A quadcopter's right front arm needs one piece that closes its underside over the wires and stands on the floor, 35.2 mm lower. With x from the hinge to the motor axis at 77 mm and z up from the arm's underside, the channel is 6.8 mm wide, its underside climbs from z 0 at x 22.5 to z 4.2 at x 17.5, and the motor cup is 16.4 mm wide inside with its floor at z 4.8, where three screw heads, 3.2 mm wide and 1.3 mm high, sit on a 12 mm circle, the first on the x axis; bosses with 1.1 mm holes end at z 2.4, at x 28 and 57 and at 5.5 mm from the motor axis, ±70° from x. Beside the cup, 22° from x toward +y, an open-sided hood reaches 14.2 mm from the motor axis, over an opening 7.4 mm wide in the cup's wall; the room under it is 4.8 mm high out to 9.6 mm from that axis and falls to 1.4 mm at the hood's edge. The foot takes 8 N sideways; 100,000 a year.

A long foot makes a long lever: 8 N at 35 mm is 280 N mm, which has to reach the motor cup. So cover and leg are one ABS moulding.

The leg stands under the hood and the cup's outer edge. It tapers from 8.3 × 7.2 mm at the top to 4.4 × 6 mm at the foot and is hollow from above, with walls of about 1.4 mm. At its top the tube's section modulus is about 61 mm³, so the push gives 5 MPa. But the leg hangs on the cover by its inner edge only, and a push toward the motor bends the plate and the ribs there: their modulus is about 13 mm³, and 280 / 13 is 22 MPa, about half of the 40 MPa at which ABS yields. The leg's head fills the hood.

Two ribs run across the cup between the motor's screw heads and end 0.1 mm under its floor; a lower block ties them to the leg. They pass the knock on to the cup.

The cover is 1.1 mm thick and follows the climb of the arm's underside. It is 6.5 mm wide in the 6.8 mm channel. Four sunk holes take small screws into the arm's bosses.

CAD program (build123d, mm):

```python
"""Front leg right."""

import math
from functools import cache
from build123d import *

WALL = 1.2
DRAFT, FINE, SHUT = 1.0, 0.6, 3  # degrees on skins; on ribs and bosses; where the halves of a mould shut on each other
CUT, KEEP = Mode.SUBTRACT, Mode.INTERSECT
SMALL_CLEAR = 1.7
SMALL_SINK = 3.1
FRONT_Z = 35.2
POST_SHOULDER = 5
SHIM_T = 0.3
ARM_L = 77
ARM_W = 9.2
NECK_LOW = 4.2
NECK_START = 9
NECK_BLEND = 2.4
RAMP_START = 17.5
RAMP_END = 22.5
EYE_LOW = POST_SHOULDER + SHIM_T
CUP_D = 18.8
CUP_SEAT = 6
ARM_SCREW_X, CUP_SCREW_R, CUP_SCREW_ANGLE, ARM_BOSS_Z = (28, 57), 5.5, 70, 2.4
LID_T, LID_START, LID_GAP = 1.1, 16.5, 0.15  # the cover under each arm
LEG_RIB_Y, LEG_RIB_BACK, LEG_TIE_H = 1.9, 4.5, 3.3  # ribs in the cup, clear of the motor's screws
LEG_ANGLE, HOOD_H = -22, (3, 7)
FRONT_LEG = ((5.9, 14.2, 7.2), (7.5, 11.9, 6))  # inner edge, outer edge and width, at the top and at the foot


def polar(r, angle, about=(0, 0)):
    return about[0] + r * math.cos(math.radians(angle)), about[1] + r * math.sin(math.radians(angle))


def both(half):
    """The whole outline from its left half."""
    return [*half, *[(-p[0], *p[1:]) for p in reversed(half) if p[0]]]


def oblong(x0, x1, y0, y1, r=0):
    return [(x0, y0, r), (x1, y0, r), (x1, y1, r), (x0, y1, r)]


def inset(points, by):
    """The outline with each side moved inward; by is one distance, or one for each side."""
    corners, count = [Vector(*p[:2]) for p in points], len(points)
    by = by if isinstance(by, (list, tuple)) else [by] * count
    turn = math.copysign(1, sum(a.cross(b).Z for a, b in zip(corners, corners[1:] + corners[:1])))
    inward = [Vector(0, 0, turn).cross(b - a).normalized() for a, b in zip(corners, corners[1:] + corners[:1])]
    moved = []
    for k, p in enumerate(points):
        a, b, bend = inward[k - 1], inward[k], inward[k - 1].cross(inward[k]).Z
        shift = a * by[k] if abs(bend) < 1e-6 else Vector(by[k - 1] * b.Y - by[k] * a.Y, by[k] * a.X - by[k - 1] * b.X) / bend
        radius = max(p[2] - by[k] * math.copysign(1, bend * turn), 0.4) if p[2:] and p[2] else 0
        moved.append((p[0] + shift.X, p[1] + shift.Y, radius))
    return moved


def sketch(points, plane=Plane.XY):
    """A closed outline on a plane, its corners rounded where they have a radius."""
    with BuildSketch(plane) as outline:
        Polygon(*[p[:2] for p in points], align=None)
        for p in points:
            if p[2:] and p[2]:
                fillet(outline.vertices().sort_by_distance(p[:2])[0], p[2])
    return outline.sketch


def pad(points, start, end, taper=DRAFT, mode=Mode.ADD, plane=Plane.XY):
    """Extrudes an outline from one height over the plane to another; its sides lean in toward the end."""
    way = plane.z_dir * math.copysign(1, end - start)
    solid = extrude(sketch(points, plane.offset(start)), abs(end - start), dir=way, mode=Mode.PRIVATE).solid()
    if taper:
        sides = [f for f in solid.faces() if abs(f.normal_at().dot(way)) < 0.5]
        solid = solid.draft(sides, Plane(plane.offset(start).origin, z_dir=way), taper)
    add(solid, mode=mode)


def along(profile, half, mode=Mode.ADD, plane=Plane.XZ):
    """Extrudes a front view (x, z) to both sides."""
    extrude(sketch(profile, plane), half, both=True, mode=mode)


def boss(spots, d, start, end, taper=FINE, mode=Mode.ADD, plane=Plane.XY):
    """Round bosses or holes of diameter d at the start, which narrow toward the end."""
    height, way = abs(end - start), plane.z_dir * math.copysign(1, end - start)
    foot = (Align.CENTER, Align.CENTER, Align.MIN)
    with Locations(*[Plane(plane.from_local_coords((x, y, start)), z_dir=way) for x, y in spots]):
        if taper:
            Cone(d / 2, d / 2 - height * slope(taper), height, align=foot, mode=mode)
        else:
            Cylinder(d / 2, height, align=foot, mode=mode)


def hole(spots, d, start, end, taper=0, plane=Plane.XY):
    boss(spots, d, start, end, taper, CUT, plane)


def slope(angle):
    return math.tan(math.radians(angle))


ARM_UNDERSIDE = ((-10, EYE_LOW), (NECK_START - NECK_BLEND, EYE_LOW), (NECK_START, NECK_LOW), (RAMP_START, NECK_LOW), (RAMP_END, 0), (ARM_L + 20, 0))
MOTOR_AT = (ARM_L, 0)
LID_SCREWS = [*[(x, 0) for x in ARM_SCREW_X], *[polar(CUP_SCREW_R, way * CUP_SCREW_ANGLE, MOTOR_AT) for way in (1, -1)]]
LID_D, CUP_FLOOR = CUP_D - 2 * WALL - 2 * LID_GAP, CUP_SEAT - WALL
LEG_PLANE = Plane((ARM_L, 0, 0), x_dir=polar(1, LEG_ANGLE))


def hood(start, top, drop, grow=0.0):
    """The front leg's head beside the motor cup, from start outward: no higher than top, and so far under its sloping roof."""
    (inner, outer, width), _ = FRONT_LEG
    fall = (HOOD_H[1] - HOOD_H[0]) / (outer - CUP_D / 2 + 0.6)
    side_view = [(start, 0), (start, top), (outer - (top + drop - HOOD_H[0]) / fall, top), (outer + 1, HOOD_H[0] - drop - fall), (outer + 1, 0)]
    with BuildPart() as head:
        pad(inset(oblong(inner, outer, -width / 2, width / 2, 1), -grow), 0, HOOD_H[1] + 1, SHUT, plane=LEG_PLANE)
        along(side_view, width, KEEP, Plane(LEG_PLANE.origin, x_dir=LEG_PLANE.x_dir, z_dir=-LEG_PLANE.y_dir))
    return head.part


def leg(sizes, length, plane, depth):
    """The tapering leg, or its hollow, which is open at the top."""
    (inner, outer, half), (heel, toe, sole) = [(near + depth, far - depth, width / 2 - depth) for near, far, width in sizes]
    low = 1.5 * depth - length
    with BuildPart() as strut:
        along([(inner, 0), (heel, low), (toe, low), (outer, 0)], half + 1, plane=Plane(plane.origin, x_dir=plane.x_dir, z_dir=-plane.y_dir))
        along(both([(sole, low), (half, 0)]), CUP_D, KEEP, Plane(plane.origin, x_dir=plane.y_dir, z_dir=plane.x_dir))
        if depth:
            pad(oblong(inner, outer, -half, half), 0, CUP_SEAT, -FINE, plane=plane)
        else:
            fillet(strut.edges().sort_by(SortBy.LENGTH)[-4:], 0.8)
    return strut.part


def leg_ribs(front):
    """They carry a knock on the foot to the cup's screws and floor."""
    with BuildPart() as ribs:
        for side in (1, -1):
            pad(oblong(ARM_L - LEG_RIB_BACK, ARM_L + CUP_D / 2, side * LEG_RIB_Y, side * (LEG_RIB_Y + WALL)), 0, CUP_FLOOR - 0.1, FINE)
        if front:
            pad(oblong(*FRONT_LEG[0][:2], -5, 5), 0, LEG_TIE_H, FINE, plane=LEG_PLANE)
        boss([MOTOR_AT], LID_D, 0, CUP_SEAT, mode=KEEP)
    return ribs.part


@cache
def leg_cover(sizes, length, front):
    plane = LEG_PLANE if front else Plane((ARM_L, 0, 0))
    half = ARM_W / 2 - WALL - LID_GAP
    under = [(LID_START, NECK_LOW), *ARM_UNDERSIDE[3:5], (ARM_L, 0)]
    over = [(x + 0.4 * (k in (1, 2)), z + LID_T) for k, (x, z) in enumerate(under)]
    with BuildPart() as cover:
        along([*under, *reversed(over)], half)
        boss([MOTOR_AT], LID_D, 0, LID_T)
        boss(LID_SCREWS, SMALL_SINK + 1.9, 0, ARM_BOSS_Z, 0)
        add(leg_ribs(front))
        add(leg(sizes, length, plane, 0))
        if front:
            add(hood(sizes[0][0] + 0.5, LEG_TIE_H, 1.7))
            add(hood(LID_D / 2, CUP_FLOOR - 0.1, 1.7))
        add(leg(sizes, length, plane, WALL + 0.2 * front), mode=CUT)
        hole(LID_SCREWS, SMALL_SINK, 0, ARM_BOSS_Z - LID_T)
        hole(LID_SCREWS, SMALL_CLEAR, 0, ARM_BOSS_Z)
    return cover.part


def make_front_leg_left():
    return leg_cover(FRONT_LEG, FRONT_Z, True)


left = make_front_leg_left()

with BuildPart() as right:
    add(left)
    mirror(about=Plane.XZ, mode=Mode.REPLACE)

result = right.part
```
